- What it does: passes a thumb's push of up to 10 N to a latching switch inside a household robot.
- Datum: top of the switch's stem when out. The stem is 3.3 mm square, travels 2.5 mm and has its own return spring; while the switch is on, it stays latched 1.5 mm in.
- Switch body: 8.5 mm square, top at -4.3. Circuit board: top at -12.5.
- Guide: a sleeve round the cap from -6.9 to +1.3, with a bore of 17.9 x 12.9 mm at its foot, slightly narrower above, corners R1.8. It is fitted from above, after the cap.
- The cap must not fall out when the robot is turned over.
- It should contrast with a bright chromed frame.
- Needed: 200,000 a year.

The switch has its own spring, so the cap only has to rest on the stem. It needs no clip to the switch, and a small offset between switch and sleeve does no harm.

It is a hollow ABS moulding in black, 17.5 x 12.5 mm, which leaves 0.2 mm a side at the sleeve's foot. The roof is 1.5 mm thick over the stem and puts the top 0.2 mm above the frame when the switch is off, where a thumb finds it; when it is on, the top lies 1.3 mm below the frame. The side walls are 1.1 mm, and the hollow clears the switch body all round.

A flange of 19.5 x 14.5 mm at the foot is too wide for the sleeve. It stops the cap after 0.5 mm of lift when the robot is upside down. Its underside is at -8.5, so at full travel it is still 1.5 mm above the board and the push goes only through the stem.

The part in FreeCAD (millimetres):

```python
"""Button cap."""

import math

import FreeCAD as App
import Part
from FreeCAD import Vector

WALL = 1.5
DRAFT = 1.0
FINE_DRAFT = 0.5  # on ribs, bores and guides
CAP_L, CAP_W, CAP_ROUND, CAP_Z = 17.5, 12.5, 1.6, 59.4
CAP_WALL, CAP_FLANGE, CAP_LIFT = 1.1, 1, 0.5  # the cap rests on the stem, and only the bezel guides it
SLEEVE_Z = 51
STEM_Z = CAP_Z - WALL


def rounded_rectangle(length, width, radius, z):
    """A closed wire at height z, centred on the z axis."""
    x, y = length / 2, width / 2
    cx, cy = x - radius, y - radius
    up = Vector(0, 0, 1)
    return Part.Wire([
        Part.makeLine(Vector(x, -cy, z), Vector(x, cy, z)),
        Part.makeCircle(radius, Vector(cx, cy, z), up, 0, 90),
        Part.makeLine(Vector(cx, y, z), Vector(-cx, y, z)),
        Part.makeCircle(radius, Vector(-cx, cy, z), up, 90, 180),
        Part.makeLine(Vector(-x, cy, z), Vector(-x, -cy, z)),
        Part.makeCircle(radius, Vector(-cx, -cy, z), up, 180, 270),
        Part.makeLine(Vector(-cx, -y, z), Vector(cx, -y, z)),
        Part.makeCircle(radius, Vector(cx, -cy, z), up, 270, 360),
    ])


def slab(length, width, z0, z1, radius, draft=DRAFT, edge=0):
    """A rib, block or pocket, length by width at z0, that narrows by its draft toward z1; edge rounds it there."""
    inset = (z1 - z0) * math.tan(math.radians(draft))
    block = Part.makeLoft([
        rounded_rectangle(length, width, radius, z0),
        rounded_rectangle(length - 2 * inset, width - 2 * inset, radius - inset, z1),
    ], True, True)
    if edge:
        block = block.makeFillet(edge, [e for e in block.Edges if abs(e.CenterOfMass.z - z1) < 0.01])
    return block


def make_button_cap():
    """Its origin is on the top of the switch's stem."""
    top, shoulder = WALL, SLEEVE_Z - CAP_LIFT - STEM_Z
    cap = slab(CAP_L, CAP_W, shoulder, top, CAP_ROUND, FINE_DRAFT, edge=0.5)
    flange = slab(CAP_L + 2 * CAP_FLANGE, CAP_W + 2 * CAP_FLANGE, shoulder - CAP_WALL, shoulder, CAP_ROUND + CAP_FLANGE)
    pocket = slab(CAP_L - 2 * CAP_WALL, CAP_W - 2 * CAP_WALL, shoulder - CAP_WALL, 0, 0.6, FINE_DRAFT, edge=0.4)
    return cap.fuse(flange).removeSplitter().cut(pocket)


result = make_button_cap()
Part.show(result)
```
